In a battery module, the last cell's terminal must be connected to a bolted joint beside the cell row. All positions are from the middle of the terminal's top face, x along the row and z up.

- The terminal is aluminium, 16 mm in diameter, and is laser welded from above.
- The joint is an M6 thread in a flat brass seat, 13 mm in diameter, at x 54, z −10. A tinned copper bar is bolted on top.
- A plastic wall shields the earthed end plate. Its inner face is at x 28.8 and its top at z −0.5; do not touch it.
- Continuous current is 100 A, at no more than 2 A/mm² between the joints.
- The welder must be able to find the terminal's centre.
- 22,000 are needed a year.

Aluminium welds cleanly to an aluminium terminal, so the tab is 1050-H14 strip. With 22,000 a year it runs through a progressive die.

The strip is 28 × 2 mm, or 56 mm², and carries 1.8 A/mm² at 100 A. It covers the whole 16 mm terminal with 6 mm to spare on each side for the weld.

From the terminal it runs flat over the plastic wall, then steps down 10 mm to the seat. The upright part is centred at x 31, so its inner face is at x 30 and clears the wall's inner face by 1.2 mm. The bend above it comes closer: with its inner radius of 2 mm it passes the wall's top edge at 0.3 mm, the smallest gap, and still doesn't touch.

A 4 mm hole over the terminal's centre lets the laser be aimed. At the other end a 6.6 mm hole takes the M6 bolt, with 8.5 mm of metal beyond its centre. Only this end is nickel plated, because bare aluminium against tinned copper would oxidise and corrode; the weld end stays bare.

The model, in build123d:

```python
"""End tab. Origin: on the last cell's terminal."""

import math
from build123d import *

CLEAR = {3: 3.4, 4: 4.5, 5: 5.5, 6: 6.6, 16: 17.5}  # ISO 273 clearance holes
T = 1.5
CELL_T = 50
CELL_H = 115
TERMINAL_H = 3
CELLS = 8
FILM_T = 0.5
CELL_GAP = 2
CELL_PITCH = CELL_T + CELL_GAP
ROW_HALF = (CELLS * CELL_PITCH - CELL_GAP) / 2
CELL_XS = [(k - (CELLS - 1) / 2) * CELL_PITCH for k in range(CELLS)]
CELL_Z = T + FILM_T
SHOULDER_Z = CELL_Z + CELL_H
LINK_Z = SHOULDER_Z + TERMINAL_H
LINK_T = 2
LINK_W = 28
LINK_R = 3
SIGHT_D = 4
SEAT_X = ROW_HALF + 29
SEAT_Z = 110
TAB_END = 8.5
TAB_STEP = 6


def disc(d, u=0, v=0):
    with BuildSketch(mode=Mode.PRIVATE) as sketch:
        with Locations((u, v)):
            Circle(d / 2)
    return sketch.face()


def strip(points, t, r=None):
    """The section of sheet t thick along a centre line, bent with inner radius r."""
    mean = (t if r is None else r) + t / 2
    points = [Vector(p) for p in points]
    ways = [(b - a).normalized() for a, b in zip(points, points[1:])]
    lefts = [Vector(-w.Y, w.X) for w in ways]
    edges, ends = [], []
    for side in (t / 2, -t / 2):
        first = last = points[0] + lefts[0] * side
        for k, corner in enumerate(points[1:-1]):
            turn = math.atan2(ways[k].cross(ways[k + 1]).Z, ways[k].dot(ways[k + 1]))
            radius = math.copysign(mean, turn)
            centre = corner - ways[k] * mean * math.tan(abs(turn) / 2) + lefts[k] * radius
            arc = [centre + n * (side - radius) for n in (lefts[k], (lefts[k] + lefts[k + 1]).normalized(), lefts[k + 1])]
            edges += [Edge.make_line(last, arc[0]), Edge.make_three_point_arc(*arc)]
            last = arc[2]
        ends.append((first, points[-1] + lefts[-1] * side))
        edges.append(Edge.make_line(last, ends[-1][1]))
    return Face(Wire(edges + [Edge.make_line(a, b) for a, b in zip(*ends)]))


def across(axis, at):
    """The sketch plane square to an axis: (y, z) across X, (x, z) across Y, (x, y) across Z."""
    return {"X": Plane.YZ.offset(at), "Y": Plane.XZ.offset(-at), "Z": Plane.XY.offset(at)}[axis]


def pad(axis, a, b, *sketches, mode=Mode.ADD):
    """Extrudes sketches along an axis from a to b."""
    plane = across(axis, min(a, b))
    extrude([plane * s for s in sketches], abs(b - a), dir=getattr(Axis, axis).direction, mode=mode)


def cut(axis, a, b, *sketches):
    pad(axis, a, b, *sketches, mode=Mode.SUBTRACT)


z, drop, step, bolt = LINK_T / 2, SEAT_Z - LINK_Z, CELL_T / 2 + TAB_STEP, SEAT_X - CELL_XS[-1]
with BuildPart() as tab:
    pad("Y", -LINK_W / 2, LINK_W / 2, strip([(-LINK_W / 2, z), (step, z), (step, drop + z), (bolt + TAB_END, drop + z)], LINK_T))
    ends = tab.edges().filter_by(Axis.Z).group_by(Axis.X)
    fillet(ends[0] + ends[-1], LINK_R)
    cut("Z", drop, LINK_T, disc(SIGHT_D), disc(CLEAR[6], bolt))

result = tab.part
```
